At the foot of a crawler's scissor lift, a steel pin of 7.98 mm carries a link and runs along a slotted rail; this part guides the pin in the slot and keeps the link away from the rail. Starting at the link's outer face, the rail begins at 7 mm and is 8 mm thick, with a slot 10 mm wide, and the pin's head begins at 15.2 mm. The deck lies 11 mm below the pin's axis. Travel is 113 mm at 6 mm/s, under water and in grit, with no one greasing it. At the top of the stroke it is driven against the slot's end with 400 N. The firm needs 300 a year.

Without grease and under water, a plastic on a steel pin is the simple answer. Acetal hardly swells and turns cleanly from bar, so one turned piece does both jobs.

The tread is 9.9 mm across and 8 long, the full thickness of the rail, so it has 0.1 mm of play in the slot. The bore is 8.03, loose on the pin. That leaves a wall of just over 0.9 mm, which works because the load only squeezes it between pin and slot: 400 / (8 × 8) is about 6 MPa.

The collar is 14 mm across, wider than the slot, and stands between link and rail with 0.1 mm free at the rail. Overall length is 14.9 mm, against 15.2 to the pin's head, so the roller can always turn. A 0.3 mm bevel leads the tread into the slot.

CAD program (FreeCAD, mm):

```python
"""Rail roller, along z from the rail's inner face, 7 mm from the link; +z points to the pin's head."""

import FreeCAD as App
import Part
from FreeCAD import Vector

PLAY = 0.1  # off the tread's diameter, and free at each end of the collar
LINK_T = 5
INNER_Y = 25
PIN_D = 8
SLOT_W = 10
RAIL_Y = 37
RAIL_T = 8


def turned(profile):
    """Revolves (radius, z) points about z."""
    points = [Vector(r, 0, z) for r, z in profile]
    face = Part.Face(Part.makePolygon(points + points[:1]))
    return face.revolve(Vector(0, 0, 0), Vector(0, 0, 1), 360)


ROLLER_BORE = PIN_D + 0.03


def roller_profile(collar, tread):
    """The tread runs in a slot; the collar keeps the link off the wall."""
    r = (SLOT_W - PLAY) / 2
    return [(ROLLER_BORE / 2, -collar), (7, -collar), (7, -PLAY), (r, -PLAY), (r, tread - 0.3), (r - 0.3, tread), (ROLLER_BORE / 2, tread)]


RAIL_ROLLER_PROFILE = roller_profile(RAIL_Y - INNER_Y - LINK_T - PLAY, RAIL_T)

result = turned(RAIL_ROLLER_PROFILE)
Part.show(result)
```
